A sensor barrel, 22 mm outside and 18.4 inside, is open at its end, and this part closes it and at the same time forms the far side of a circular slot 3 mm wide in which two clamp nuts slide. From the barrel's edge a central post, 6.4 mm across with a 2.3 mm hole for a 2.9 x 9.5 tapping screw, sticks out by 4 mm; round it an O-ring of 6 x 2 must be kept level with the slot, and the nuts occupy radius 4.8 to 9.2 down to 1.3 mm beyond the post's end. The sensor holders that they clamp rest on this part's 22 mm outside and reach down to 1.8 mm beyond the post's end. Each nut pulls outward on this side of the slot with 100 N over 8 mm of width, and 4,000 covers are needed a year.

The cover is a cap, a slot edge and a ring support in one, so it is injection moulded in glass-filled PBT, which stands the steady pull of the nuts.

Its skirt continues the barrel at 22 and 18.4 mm and ends 1 mm above the post's end, which leaves the 3 mm slot. Under 100 N at 2.6 mm from the floor, an 8 mm strip of the 1.8 mm wall sees 260 x 6 / (8 x 1.8²) = 60 MPa, before the ring shape helps.

A central boss of 9 mm slips over the post by 0.8 mm, which centres the cover. Its end face carries the O-ring, and its outside stays clear of the nuts. The screw's head sinks into a recess 6 mm wide and 2.7 deep, with 1.8 mm of plastic under it. The flange is 23.5 mm across and starts 2 mm beyond the post's end, 0.2 mm clear of the sensor holders.

The model, in CadQuery:

```python
"""End cover. Its skirt is the lower lip of the ring slot. Heights count from its outer face.

RING_SLOT_Z and POST_END alone count from the sensor unit's mounting face, which lies UNIT_L above that.
"""

from math import radians, tan
import cadquery as cq

LEAD_IN = 0.3
EDGE = 0.2
DRAFT = 1
LONG_DRAFT = 0.5
MOULD_R = 0.5  # in the corners of mouldings
UNIT_L = 30
BARREL_D = 22
COVER_WALL = 1.8
BARREL_BORE_D = BARREL_D - 2 * COVER_WALL
COVER_FIT = 0.1  # play for each moulded face of a fit
RING_SLOT_W, RING_SLOT_Z = 3, -23
POST_D = 6.4
POST_END = -25.5
END_FLANGE_D, END_FLANGE_H = 23.5, 2.5
END_BOSS_D, END_HEAD_D, END_HEAD_DEPTH, END_PILOT_H, END_HOLE_D = 9, 6, 2.7, 0.8, 3.1


def lean(height, angle=DRAFT):
    """What a drafted wall of this height loses."""
    return height * tan(radians(angle))


skirt, seat = UNIT_L + RING_SLOT_Z - RING_SLOT_W / 2, UNIT_L + POST_END
pilot, top = POST_D / 2 + COVER_FIT, seat + END_PILOT_H
cover = (
    cq.Workplane("XZ")
    .polyline([
        (END_HEAD_D / 2 + lean(END_HEAD_DEPTH), 0), (END_FLANGE_D / 2 - lean(END_FLANGE_H), 0), (END_FLANGE_D / 2, END_FLANGE_H),
        (BARREL_D / 2, END_FLANGE_H), (BARREL_D / 2, skirt), (BARREL_BORE_D / 2 + LEAD_IN, skirt), (BARREL_BORE_D / 2, skirt - LEAD_IN),
        (BARREL_BORE_D / 2 - lean(skirt - COVER_WALL, LONG_DRAFT), COVER_WALL),
        (END_BOSS_D / 2 + lean(top - COVER_WALL), COVER_WALL), (END_BOSS_D / 2, top), (pilot + EDGE, top), (pilot, top - EDGE), (pilot, seat),
        (END_HOLE_D / 2, seat), (END_HOLE_D / 2, END_HEAD_DEPTH), (END_HEAD_D / 2, END_HEAD_DEPTH),
    ])
    .close()
    .revolve(360, (0, 0), (0, 1))
)

# the flange's outer rim, then both corners of the floor
cover = cover.faces("<Z").edges("%CIRCLE").edges(cq.selectors.RadiusNthSelector(-1)).fillet(MOULD_R)
cover = cover.edges("%CIRCLE").filter(lambda e: abs(e.Center().z - COVER_WALL) < 0.01).fillet(MOULD_R)

result = cover
```
